Both sides of a benchtop robot's cell need closing so that hands stay out but the work can be seen. That makes 400 panes a year, one shape for left and right.

Each goes on the outside of a frame. Datum: the lower rail's top edge, midway between the two posts. The posts are 30 wide, centred at 190 to each side, and run up to z 387. Their outer faces have slots for M5 nuts that can sit at any height. An upper rail, flush with the posts, fills z 357 to 387. The gap left above the lower rail mustn't exceed 4 mm. Inside the cell the robot's moving tool comes within 15 mm of the plane of the posts' outer faces, and a pane mustn't be pushed into its way.

Somebody may lean on a pane with 100 N. The room is dry and warm, and the pane is wiped now and then.

A flat sheet is all this needs: clear acrylic, 5 mm thick, laser cut, with 2 mm corner radii and no second operation.

At 404 mm wide it lies on 27 mm of each post, 3 mm short of the posts' outer edges. It is 382 mm high and starts 2 mm above the lower rail, so the gap is half of what is allowed, and its top laps the upper rail.

Four holes stand at ±190 mm, over the posts' slots. They are 6.6 mm for M5 screws, so the acrylic can grow with warmth and the frame can be slightly out without loading a hole's edge.

Taken as a strip across the 350 mm between posts, a 100 N push gives about 5.5 MPa, well under acrylic's 70. Stiffness sets the thickness: the same push bows a 3 mm sheet about 35 mm. That is too much, as the tool can pass 15 mm behind the pane, where the bow is still about 22 mm. At 5 mm the sheet bows about 8 mm at most (35 × (3/5)³), which keeps it out of the tool's way. Its M5 screws are 12 mm long, 2 mm more than a 3 mm sheet takes. The shape is symmetrical, so one part fits both sides.

The part in build123d (millimetres):

```python
"""Side pane."""

from functools import cache
from build123d import *

CUT = Mode.SUBTRACT
CLEAR = {3: 3.4, 4: 4.5, 5: 5.5, 6: 6.6, 8: 9}  # ISO 273, medium
POST_Y = (15, 395)
PANE_T, PANE_L, PANE_H, PANE_Z, PANE_SCREW_Z = 5, 404, 382, 137, (150, 480)  # a 3 mm sheet bows into the tool's way


@cache
def make_side_pane():
    """Origin: middle of the pane's lower edge, 2 mm above the lower rail's top edge. Drawn lying flat: y is height, z is thickness.

    POST_Y, PANE_Z and PANE_SCREW_Z are places in the whole robot, where the lower rail's top edge is at 135 and the middle between the posts at 205.
    """
    with BuildPart() as pane:
        with BuildSketch():
            with Locations((0, PANE_H / 2)):
                RectangleRounded(PANE_L, PANE_H, 2)
            with Locations(*[(y - sum(POST_Y) / 2, z - PANE_Z) for y in POST_Y for z in PANE_SCREW_Z]):
                Circle(CLEAR[6] / 2, mode=CUT)
        extrude(amount=PANE_T)
    return pane.part


result = make_side_pane()
```
